Between the two side frames of a walking robot's shin we need a piece that ties them together at the ankle and carries a rubber foot.

Datum: the line of the two ankle screws, with the middle of the shin as centre. The frames' inner faces are 16 mm either side, and each frame is 2.5 mm thick. Each has an M3 clearance hole on the datum line and two slots, 5.25 mm long and 3.35 mm wide, centred 7 mm above and below it. The rubber foot has a 3 mm slot and is glued on with contact cement. Its two cheeks, 16 mm wide, start 13 mm below the datum. From 21 mm down the slot narrows to a socket, 8 mm wide at its top and 4.5 mm at its floor, 26 mm down.

The floor pushes up with 12 N. Screws go in from outside the frames. 3,000 a year, used indoors.

Joining two frames at right angles to a plate normally takes angle pieces. Here 3 mm acrylic, laser-cut, does it alone with tabs and captive nuts.

Four tabs, 5 mm long, fill the frames' slots and end flush with their outer faces, 37 mm apart. They carry the load. On the datum line a T-slot opens to each side for an M3 nut and the end of an M3 × 10 screw. The nut pulls against 3.1 mm of acrylic. The slot ends 7.5 mm from the middle and the screw at 8.5, so it can't bottom.

Below the frames the plate narrows from 32 to 16 mm, then to the toe that fills the rubber's socket. The shoulders beside the toe rest on the rubber as well, which spreads the 12 N. The toe's inner corners have a 1.5 mm radius, since a side knock bends it there.

CAD program (CadQuery, mm):

```python
"""Foot plate, drawn flat: the ankle screws' line runs along x at mid-thickness, z = 1.5."""

import cadquery as cq

M3_CLEAR = 3.2
NUTS = {2: (4, 1.6), 3: (5.5, 2.4)}  # ISO 4032: across flats, high
FLANGE_Z = 16
FRAME_THICK, SHEET = 2.5, 3
SLOT_PLAY = 0.25
FRAME_TIP = 14
FOOT_TOP, FOOT_TAB, FOOT_TAB_AT = 11, 5, 7
FOOT_NUT_X, FOOT_SLOT_END = 10.5, 7.5
TOE_ROOT, TOE_END, TOE_WIDE, TOE_FILLET = 21, 26, (8, 4.5), 1.5  # inside the pad
PAD_WIDE = 16


def flipped(points):
    """An outline's mirror image across the y axis, in the same sense."""
    return [(-x, y) for x, y in reversed(points)]


def foot_blank():
    """The foot plate without its tabs and slots: y runs up from the ankle screws."""
    side = [(TOE_WIDE[1] / 2, -TOE_END), (TOE_WIDE[0] / 2, -TOE_ROOT), (PAD_WIDE / 2, -TOE_ROOT), (FLANGE_Z, -FRAME_TIP), (FLANGE_Z, FOOT_TOP)]
    reach = TOE_WIDE[0] / 2 + 1
    toe_roots = cq.selectors.BoxSelector((-reach, -TOE_ROOT - 1, 0), (reach, -TOE_ROOT + 1, SHEET))
    return (
        cq.Workplane("XY")
        .polyline(side + flipped(side))
        .close()
        .extrude(SHEET)
        .edges("|Z")
        .edges(toe_roots)
        .fillet(TOE_FILLET)
    )


flats, high = NUTS[3]
slot_x = FOOT_SLOT_END + FLANGE_Z / 2
nut_x = FOOT_NUT_X + high - (high + SLOT_PLAY) / 2

tabs = (
    cq.Workplane("XY")
    .pushPoints([(0, FOOT_TAB_AT), (0, -FOOT_TAB_AT)])
    .rect(2 * (FLANGE_Z + FRAME_THICK), FOOT_TAB)
    .extrude(SHEET)
)
# T-slots for M3 nuts
slots = (
    cq.Workplane("XY")
    .pushPoints([(slot_x, 0), (-slot_x, 0)])
    .rect(FLANGE_Z, M3_CLEAR)
    .extrude(SHEET)
)
nuts = (
    cq.Workplane("XY")
    .pushPoints([(nut_x, 0), (-nut_x, 0)])
    .rect(high + SLOT_PLAY, flats + SLOT_PLAY)
    .extrude(SHEET)
)

result = foot_blank().union(tabs).cut(slots).cut(nuts)
```
